- Body of a robot arm's large joint; 6,000 a year. Datum: joint axis z, crossed at 0 by the side port's axis x.
- Gear from −z: Ø142, seated at z −30, twelve M5 on Ø132.
- Beyond the gear a rubber lip runs on the body's end face, z −78.5, at radius 73.5 to 73.9.
- Bearing Ø47 × 12, top at −26.5. Stator Ø94 × 26, from −19.5.
- Brake pin Ø6, 21 long, parallel to z at radius 53.5, 120° from x. Its head rests at z 10.5. When raised 3 mm it takes 1.7 kN sideways, 4.25 above that face.
- Electronics plate Ø141 at z 23.5, on six M3 at radius 65.
- Cover on +z, on a foam gasket squeezed to 2 mm. The body's rim under the gasket slopes 15° up toward the port, 56 high on the axis.
- Port face at x 86: spigot Ø114, ten M6 on Ø126, one 3 mm pin; wires pass into the body.
- Alignment screw M3 × 4 on the port's +z side, at x 80, its head on a flat at z 73.7.
- 330 N m, 392 when the brake slips; splashes. All in mm.

Three hollows meet here, from the output, the cover and the port. I cast the body in a steel die with a drafted core from each side, in A356, heat treated. The gear, bearing and stator seats carry 1 mm of stock and are bored.

The barrel is 150 mm across. That leaves 4 mm round the gear and puts the lip at least 1.1 mm inside the edge. A cross wall behind the gear takes its screws and holds the bearing. A thin sleeve on that wall holds the bonded stator, so the barrel outside it stays free for bosses.

The pin slides in a reamed hole in a 12.5 mm boss that runs out into the barrel's wall. Guided over 17.3 mm, it presses 1,700 / (5.92 × 17.3) × (4 + 6 × 4.75 / 17.3) = 94 MPa on the hole's mouth, which heat-treated A356 bears.

The port's bosses run inward to the barrel, so that the core draws. A window between them lets the wires in.

CAD program (FreeCAD, mm):

```python
"""Large housing."""

import FreeCAD as App
import Part
from FreeCAD import Vector
from math import cos, degrees, radians, sin, sqrt, tan

PITCH = {2: 0.4, 2.5: 0.45, 3: 0.5, 4: 0.7, 5: 0.8, 6: 1, 8: 1.25}
DRAFT = 1.2  # on the dies' cores
STOCK = 1  # on cast faces that are machined
BOND = 0.025  # a side, for retaining adhesive
PRESS = 0.005
PIN_PRESS = 0.02
LEAD = 0.5  # lead-in chamfers
SEAM_ANGLES = [a for a in range(30, 360, 30) if a != 180]  # ten screws; the alignment pin stands at 0
PILOT_DEPTH = 2.5
ALIGN_D = 3
ALIGN_DEPTH = 5.5
NECK_SCREW, NECK_SCREW_AT, NECK_SPOT, NECK_SPOT_DEPTH = (3, 4), 6, 6.5, 0.3  # the alignment screw beside a seam, and the flat under its head
NECK_THREAD = 4.8  # blind
GEAR_SCREWS = 12
SLEEVE = 3.2  # wall round the stator and the rear bearing
PORT_WALL, RIB, POST, POST_THREAD = 3.2, 2.6, 7, 6.5
PIN_BOSS, PIN_BOSS_OFFSET, PIN_FACE = 12.5, 1, 12  # the brake pin's boss stands back from the stator, and runs out into the barrel's wall
WINDOW_W, WINDOW_FOOT = 15, -8  # cable window from the port into the barrel
HUB_NUT_T = 1
STAR_T = 1.5
LINING_T = 0.5
PRESSURE_T = 1
CIRCLIP_T = 1.5
CIRCLIP_EDGE = 2.1
PIN_D = 6
PIN_LENGTH = 21
PIN_HEAD = 3
PIN_FILLET = 0.5
PIN_BORE_DEPTH = PIN_LENGTH + 0.5
DISC_T = 1
DECK_PLAY = 0.2  # the mounting plate centres itself by its bearing on the cable tube before the standoffs clamp it

# The origin is where the port's axis (+x) meets the joint's own; the cap lies toward +z, the output toward -z.
r = 75  # the barrel's radius
port = 86  # to the port's face
out = 90  # to the output flange's face
rim_slope = 15
post_r = 65
post_angles = (30, 90, 150, 210, 270, 330)
plate = 5  # the flange's thickness at the keyholes
gap = 6.5  # room for the hexagon heads, under the band
seam_screw = (6, 16)  # thread, length
seam_r = 63
pilot = 57  # radius of the flange's pilot in the port
wall = 4.4
web = 5.5  # cross wall behind the gear
hub = 14  # the flange's face to the gear
gear = (32, 142, 46, 24, 11)  # size, diameter, length, width of the bearing's outer ring, width of the teeth
gear_screw = (5, 35, 66, 15)  # thread, length, radius, first angle
bearing = (6005, 25, 47, 12)  # name, bore, diameter, width
motor = (94, 26, 34, 68, 56)  # diameter, stack, length over the windings, stator's bore, rotor's bore
brake = (53.5, 120)  # the pin's radius and angle

rim = r - 1  # radius of ports and flanges
mouth = plate + gap - out
gear_face = hub - out
seat = gear_face + gear[2]
floor = seat + web
bearing_top = floor - 2
pocket = bearing[2] / 2 - PRESS
overhang = (motor[2] - motor[1]) / 2
stack = floor + 1 + overhang
stack_top = stack + motor[1]
coil_top = stack_top + overhang
star = coil_top + PIN_HEAD + 0.5
circlip = star + STAR_T + LINING_T + PRESSURE_T
disc = circlip + CIRCLIP_T + CIRCLIP_EDGE
deck = disc + DISC_T + HUB_NUT_T + 0.9  # the mounting plate's underside
deck_r = r - 4.5
pin_face = [brake[1] + side * degrees(PIN_BOSS / 2 / brake[0]) for side in (-1, 1)]  # the angles between which its boss is faced
seam_depth = seam_screw[1] - plate + 1  # of the port's threads
seat_width = gear[1] / 2 - pilot + 2
nose = bearing_top - bearing[3]

ORIGIN = Vector(0, 0, 0)
AXIS = Vector(0, 0, 1)


def polar(radius, angle):
    return (radius * cos(radians(angle)), radius * sin(radians(angle)))


def circle_of(radius, count, first=0):
    return [polar(radius, first + 360 * k / count) for k in range(count)]


def at_height(points, z):
    return [Vector(x, y, z) for x, y in points]


def lean(length, draft=DRAFT):
    return abs(length) * tan(radians(draft))


def half_section(*corners):
    """Half the section of a round piece, in (r, z); a corner (r, z, size) is filleted."""
    points = [Vector(c[0], 0, c[1]) for c in corners]
    breaks = []
    for k, corner in enumerate(corners):
        at = points[k]
        if len(corner) > 2:
            size = corner[2]
            before = (points[k - 1] - at).normalize()
            after = (points[(k + 1) % len(points)] - at).normalize()
            half = before.getAngle(after) / 2
            middle = at + (before + after).normalize() * (size / sin(half) - size)
            breaks.append((at + before * (size / tan(half)), middle, at + after * (size / tan(half))))
        else:
            breaks.append((at,))
    edges = []
    for k, points_here in enumerate(breaks):
        edges.append(Part.LineSegment(breaks[k - 1][-1], points_here[0]).toShape())
        if len(points_here) > 1:
            edges.append(Part.Arc(*points_here).toShape())
    return Part.Face(Part.Wire(edges))


def turned(half):
    return half.revolve(ORIGIN, AXIS, 360)


def drafted(d, tip, root, reach, draft=DRAFT):
    """A rib that runs so far along +x, is d wide at height tip and grows toward root."""
    wires = []
    for z, width in ((tip, d), (root, d + 2 * lean(tip - root, draft))):
        w = width / 2
        wires.append(Part.Wire([
            Part.LineSegment(Vector(0, -w, z), Vector(reach, -w, z)).toShape(),
            Part.Arc(Vector(reach, -w, z), Vector(reach + w, 0, z), Vector(reach, w, z)).toShape(),
            Part.LineSegment(Vector(reach, w, z), Vector(0, w, z)).toShape(),
            Part.Arc(Vector(0, w, z), Vector(-w, 0, z), Vector(0, -w, z)).toShape(),
        ]))
    return Part.makeLoft(wires, True, True)


def around(shape, radius, angle):
    """The shape moved out along +x, then turned about the axis."""
    return shape.translated(Vector(radius, 0, 0)).rotated(ORIGIN, AXIS, angle)


def drill_depth(d, thread):
    return thread + 2 * PITCH[d]


def tapped(d, thread):
    """The room of a blind thread under z = 0, with its core hole."""
    core, deep = (d - PITCH[d]) / 2, drill_depth(d, thread)
    return turned(half_section((0, 0), (d / 2, 0), (d / 2, -thread), (core, -thread), (core, -deep), (0, -deep - 0.6 * core)))


def reamed(d, depth, run_out=1):
    """The room of a blind reamed hole under z = 0, with the drill's run-out."""
    core = round(d) / 2 - 0.1
    return turned(half_section((0, 0), (d / 2, 0), (d / 2, -depth), (core, -depth), (core, -depth - run_out), (0, -depth - run_out - 0.6 * core)))


# A seam's frame: on the port's face, z out of the port, x toward the alignment pin.
port_frame = App.Placement(Vector(port, 0, 0), App.Rotation(Vector(0, 1, 0), 90)).toMatrix()


def port_cuts():
    """What is machined from a port, in the seam's frame: face, pilot bore, ten threads and the pin's hole."""
    cuts = [turned(half_section((0, -PILOT_DEPTH), (pilot, -PILOT_DEPTH), (pilot, -LEAD), (pilot + LEAD, 0), (r, 0), (r, 2 * STOCK), (0, 2 * STOCK)))]
    thread = tapped(seam_screw[0], seam_depth)
    cuts += [thread.translated(Vector(*polar(seam_r, a), 0)) for a in SEAM_ANGLES]
    cuts.append(reamed(ALIGN_D - PIN_PRESS, ALIGN_DEPTH).translated(Vector(seam_r, 0, 0)))
    return cuts


def port_boss(depth):
    """A screw boss along a port's wall, in the seam's frame."""
    width = 2 * (seam_r - pilot) + 1
    return drafted(width, 2 * STOCK, -depth, reach=r - seam_r)


def rim_height():
    return r + 1 - lean(r, rim_slope)


def port_neck():
    """The side port, and the blend by which it flows into the barrel: narrow in the crotches, wide on the flanks."""
    rows = []
    for angle in range(0, 360, 8):
        z, y = polar(rim, angle)
        up, side = polar(1, angle)
        spread = (2.5 * (1 + up) + min(-mouth - rim - 0.5, 7) * (1 - up)) / 2 + 0.2 * r * side**2
        flank = (rim + 0.3) * side
        rows.append((Vector(sqrt((port - 2) ** 2 - y**2), y, z), Vector(sqrt(r**2 - y**2), y, z), Vector(sqrt((r - 0.3) ** 2 - flank**2), flank, (rim + spread) * up)))

    def loop(points):
        curve = Part.BSplineCurve()
        curve.interpolate(Points=points, PeriodicFlag=True, Parameters=[float(k) for k in range(len(points) + 1)])
        return Part.Wire([curve.toShape()])

    blend = [loop([start * (1 - t) ** 2 + crease * (2 * t * (1 - t)) + end * t**2 for start, crease, end in rows]) for t in (0, 0.25, 0.5, 0.75, 1)]
    face = loop([Vector(port + STOCK, start.y, start.z) for start, _, _ in rows])
    root = loop([Vector(0, 0.8 * end.y, end.z) for _, _, end in rows])
    sides = [Part.makeLoft([face, blend[0]], False, True), Part.makeLoft(blend, False, False, False, 8), Part.makeLoft([blend[-1], root], False, True)]
    skin = Part.makeCompound([Part.Face(face), *[f for side in sides for f in side.Faces], Part.Face(root)])
    skin.sewShape()
    neck = Part.makeSolid(skin.Shells[0])
    if not neck.isValid():
        neck.fix(1e-6, 1e-7, 1e-3)
    return neck


def housing_skin():
    barrel = Part.makeCylinder(r, 3 * r, Vector(0, 0, mouth - STOCK)).rotated(ORIGIN, AXIS, 180)
    return barrel.fuse(port_neck()).removeSplitter()


def gear_room():
    """As cast, from the output end: the gear's bore and seat, and the rear bearing's hub."""
    bore, cast_pocket, far = gear[1] / 2 - STOCK, bearing[2] / 2 - STOCK, mouth - 30
    sleeve, inner = bearing[2] / 2 + SLEEVE, gear[1] / 2 - seat_width
    return turned(half_section(
        (0, far), (bore + lean(mouth - far), far), (bore - lean(seat - mouth), seat - STOCK), (inner, seat - STOCK),
        (inner - 1.5, seat + 1), (sleeve + 0.4, seat + 1, 0.8), (sleeve, nose), (cast_pocket, nose),
        (cast_pocket - 0.3, bearing_top - STOCK), (cast_pocket - 0.9, bearing_top - STOCK), (cast_pocket - 1, floor), (0, floor)))


def motor_room():
    """As cast, from the cap end: round the stator's sleeve, the brake pin's boss, the posts and the gear screws' bosses."""
    inner, far, bore = r - wall, r + 30, motor[0] / 2
    room = turned(half_section(
        (0, floor), (bore - STOCK - lean(stack_top - floor), floor), (bore - STOCK, stack_top), (bore + SLEEVE, stack_top),
        (bore + SLEEVE + lean(stack_top - floor), floor, 1.5), (inner, floor, 1.5), (inner + lean(far - floor, 1), far), (0, far)))
    post = drafted(POST, deck + STOCK, seat, reach=POST, draft=1)
    boss = drafted(2 * gear_screw[0] + 1, floor + 4.5, seat, reach=POST, draft=3)
    pin_boss = drafted(PIN_BOSS, coil_top + STOCK, seat, reach=r - brake[0], draft=1)
    solids = [around(post, post_r, a) for a in post_angles]
    solids += [around(boss, gear_screw[2], gear_screw[3] + 360 * k / GEAR_SCREWS) for k in range(GEAR_SCREWS)]
    solids.append(around(pin_boss, brake[0] + PIN_BOSS_OFFSET, brake[1]))
    return room.cut(solids)


def port_room():
    """As cast, from the port: between the screw bosses and their ribs."""
    inner, rib_top = rim - PORT_WALL, -PILOT_DEPTH - 1
    tip = inner - lean(port)
    room = Part.makeCone(tip, tip + lean(port + 30), port + 30, Vector(0, 0, -port))
    boss = port_boss(port)
    rib = drafted(RIB, rib_top - 0.5, -port, reach=seam_r - WINDOW_W / 2)
    frame = drafted(WINDOW_W + 2 * RIB + 1, rib_top, -port, reach=r)
    room = room.cut([around(boss, seam_r, a) for a in (0, *SEAM_ANGLES)])
    room = room.cut([around(rib, WINDOW_W / 2, a) for a in range(-120, 121, 30)])
    room = room.cut(around(frame, WINDOW_FOOT + WINDOW_W / 2, 180))
    barrel = Part.makeCylinder(r, 4 * r, Vector(0, 0, -2 * r)).rotated(ORIGIN, AXIS, 180)
    return room.transformed(port_frame).cut(barrel)


def cable_window():
    """The cable window from the port into the barrel."""
    window = rim - 8 - WINDOW_FOOT - WINDOW_W
    opening = drafted(WINDOW_W, r - wall - 3 - port, 0, reach=window)
    return around(opening, WINDOW_FOOT + WINDOW_W / 2, 180).transformed(port_frame)


housing = housing_skin()
for room in (gear_room(), motor_room(), port_room(), cable_window()):
    housing = housing.cut(room)

stator = motor[0] / 2 + BOND
inner, bore = gear[1] / 2 - seat_width - 2, gear[1] / 2
housing = housing.cut(turned(half_section((inner, seat), (bore, seat), (bore, mouth + LEAD), (bore + LEAD, mouth), (r + 3, mouth), (r + 3, mouth - 2 * STOCK), (inner, mouth - 2 * STOCK))))  # gear seat
housing = housing.cut(turned(half_section((0, bearing_top), (pocket, bearing_top), (pocket, nose + LEAD), (pocket + LEAD + 1, nose - 1), (0, nose - 1))))  # rear bearing
housing = housing.cut(turned(half_section((0, stack), (stator, stack), (stator, stack_top - LEAD), (stator + 2 * LEAD, stack_top + LEAD), (0, stack_top + LEAD))))  # stator
housing = housing.cut(Part.makeCylinder(deck_r + DECK_PLAY, 2 * STOCK, Vector(0, 0, deck)))  # mounting plate

above = Part.makeBox(4 * r, 4 * r, 4 * r, Vector(-2 * r, -2 * r, 0))
slanted = App.Placement(Vector(0, 0, rim_height()), App.Rotation(Vector(0, 1, 0), -rim_slope))  # rises toward the port
housing = housing.cut(above.transformed(slanted.toMatrix()))  # gasket

gear_holes = circle_of(gear_screw[2], GEAR_SCREWS, gear_screw[3])
housing = housing.cut([Part.makeCylinder(gear_screw[0] / 2, web + 5, p) for p in at_height(gear_holes, seat)])
posts = [polar(post_r, a) for a in post_angles]
housing = housing.cut([tapped(3, POST_THREAD).translated(p) for p in at_height(posts, deck)])

# The brake pin's boss is faced along an arc
first, last = pin_face
inside, outside = brake[0] - PIN_FACE / 2, brake[0] + PIN_FACE / 2


def on_face(radius, angle):
    return Vector(*polar(radius, angle), coil_top)


first_end = on_face(brake[0], first) + Vector(*polar(PIN_FACE / 2, first - 90), 0)
last_end = on_face(brake[0], last) + Vector(*polar(PIN_FACE / 2, last + 90), 0)
slot = Part.Wire([
    Part.Arc(on_face(outside, first), on_face(outside, brake[1]), on_face(outside, last)).toShape(),
    Part.Arc(on_face(outside, last), last_end, on_face(inside, last)).toShape(),
    Part.Arc(on_face(inside, last), on_face(inside, brake[1]), on_face(inside, first)).toShape(),
    Part.Arc(on_face(inside, first), first_end, on_face(outside, first)).toShape(),
])
housing = housing.cut(Part.Face(slot).extrude(Vector(0, 0, 2 * STOCK)))

pin_at = on_face(*brake)
housing = housing.cut(reamed(PIN_D, PIN_BORE_DEPTH, 0.5).translated(pin_at))
housing = housing.cut(Part.makeCone(PIN_D / 2 - 0.1, PIN_D / 2 + PIN_FILLET, PIN_FILLET + 0.1, pin_at - Vector(0, 0, PIN_FILLET + 0.1)))

for cut in port_cuts():
    housing = housing.cut(cut.transformed(port_frame))

neck_screw_at = Vector(port - NECK_SCREW_AT, 0, rim - NECK_SPOT_DEPTH)
housing = housing.cut(Part.makeBox(r, r, r, neck_screw_at + Vector(-NECK_SPOT / 2, -r / 2, 0)))  # flat on the neck's crown
housing = housing.cut(tapped(NECK_SCREW[0], NECK_THREAD).translated(neck_screw_at))

result = housing.removeSplitter()
Part.show(result)
```
